- Job: the visible front part of a floor robot's round top. It hides the deck and keeps the lid's hinge pins in their cradles.
- Datum: body centre and floor; x runs to the rear.
- Deck: z = 70 out to radius 139.5; outside it a groove with its floor at z = 68. Round the button a collar 41.2 mm across rises to z = 71.2.
- Deck recesses: seats 6.4 mm across at z = 63.5, with 3.3 mm holes open from below, at x = -122, y = ±28 and x = -72, y = ±72.
- Lid: begins at x = -58.6. Its surface falls from z = 75 at the centre to 73 at radius 144, and must run on.
- Button: 38 mm across, at x = -59, moving vertically.
- Hinge pins: 4 mm across, axis x = -69, z = 68, in cradles open upward. They project 4 mm beyond both sides of 14 mm hinges centred at y = ±43. With the lid shut, each hinge's tail reaches forward to x = -87.4 and up to z = 70.7.
- A moving bumper comes in to radius 149.
- Load: opening the lid against a 5 N catch.
- Glossy, wiped clean, no visible screws. 60,000 a year.

The face must be glossy and free of screws, so this is ABS from a polished mould, held from below. Four bosses stand on the deck's seats. Their blind 2.3 mm pilots stop at z = 71.6, which leaves about 1.9 mm of skin or more under the gloss.

The top is 2.8 mm thick and follows the lid's crown. Its underside passes 0.4 mm over the button's collar and 0.5 mm over the hinges' tails. Its skirt, 2.5 mm thick, ends on the groove's floor at radius 144, 5 mm clear of the bumper at its innermost. The edge gate sits low on that skirt, in the groove.

The rear edge stops at x = -59.4, a 0.8 mm gap to the lid. It leaves half of a 38.7 mm opening for the button, 0.35 mm clear.

Four short posts reach down to z = 70.2, 0.2 mm above the hinge pins. They close the open cradles, so the hinge needs no caps of its own. A 1.3 mm rib across the underside reaches the deck at z = 70 and backs the panel against a pressing hand.

The part in CadQuery (millimetres):

```python
"""Front panel."""

import math
import cadquery as cq

WALL = 2.5
PANEL_WALL = 2.8
DRAFT = 0.7  # degrees
BIG_PILOT = 2.3
BIG_BOSS = 6
CHANNEL = 68
DECK = 70
HEIGHT = 75
DISC_R = 144
DISC_EDGE = 73
SEAM_X, SEAM_GAP = -59, 0.8
BUTTON_D = 38
HINGE_X = -69
HINGE_Y = 43
HINGE_Z = 68
HINGE_W = 14
HINGE_PIN = 4
PANEL_SCREWS, PANEL_FOOT = [(-122, 28), (-72, 72)], 63.5


def both(*points):
    """The points and their mirror images on the left side."""
    return [(x, side * y) for x, y in points for side in (1, -1)]


def block(length, width, places, root, tip, draft=DRAFT):
    """Drafted blocks hanging from height root down to height tip, at places mirrored in y."""
    return (
        cq.Workplane("XY")
        .pushPoints(places)
        .rect(length, width)
        .extrude(root - tip, taper=draft)
        .rotate((0, 0, 0), (1, 0, 0), 180)
        .translate((0, 0, root))
    )


def posts(d, places, root, tip, draft=DRAFT):
    """Round bosses or cored holes, d across at the tip."""
    high, foot = abs(tip - root), cq.Vector(0, 0, min(root, tip))
    radii = (d / 2 + high * math.tan(math.radians(draft)), d / 2)[::1 if tip > root else -1]
    solid = cq.Solid.makeCone(*radii, high, foot)
    return cq.Workplane("XY").pushPoints(places).eachpoint(lambda loc: solid.moved(loc))


def pilots(d, places, mouth, floor):
    """Cored holes for tapping screws, d across where the thread bites."""
    return posts(d - 2 * (abs(floor - mouth) - 4) * math.tan(math.radians(0.55)), places, mouth, floor, 0.55)


def crown(r):
    return HEIGHT - (HEIGHT - DISC_EDGE) * (r / DISC_R) ** 2


def crowned(r, under, foot=CHANNEL):
    """The slightly domed disc out to r, its top so far under the robot's."""
    return (
        cq.Workplane("XZ")
        .moveTo(0, HEIGHT - under)
        .threePointArc((r / 2, crown(r / 2) - under), (r - 0.5, crown(r - 0.5) - under))
        .lineTo(r - 0.1, crown(r) - under - 0.4)
        .lineTo(r, foot)
        .lineTo(0, foot)
        .close()
        .revolve(360, (0, 0, 0), (0, 1, 0))
    )


cradles = both(*[(HINGE_X, HINGE_Y + side * (HINGE_W / 2 + 2.6)) for side in (1, -1)])
room = (
    crowned(DISC_R - WALL, PANEL_WALL, PANEL_FOOT - 1)
    .cut(posts(BIG_BOSS - 0.2, both(*PANEL_SCREWS), HEIGHT, PANEL_FOOT))
    .cut(block(3.6, 3, cradles, HINGE_Z + 6, HINGE_Z + HINGE_PIN / 2 + 0.2))  # these close the hinge's cradles
    .cut(block(1.3, 150, [(-98, 0)], HEIGHT, DECK))
)

seam = SEAM_X - SEAM_GAP / 2
behind = (
    cq.Workplane("XY", origin=(seam, 0, PANEL_FOOT - 1))
    .box(160 - seam, 320, HEIGHT + 1 - (PANEL_FOOT - 1), centered=(False, True, False))
)
button = (
    cq.Workplane("XY", origin=(SEAM_X, 0, CHANNEL))
    .circle((BUTTON_D + 0.7) / 2)
    .extrude(HEIGHT + 1 - CHANNEL)
)

panel = (
    crowned(DISC_R, 0)
    .union(cq.Workplane("XY", origin=(0, 0, PANEL_FOOT)).circle(132).extrude(CHANNEL + 1 - PANEL_FOOT))
    .cut(room)
    .cut(behind)
    .cut(button)
    .cut(pilots(BIG_PILOT, both(*PANEL_SCREWS), PANEL_FOOT, DECK + 1.6))
)

result = panel
```
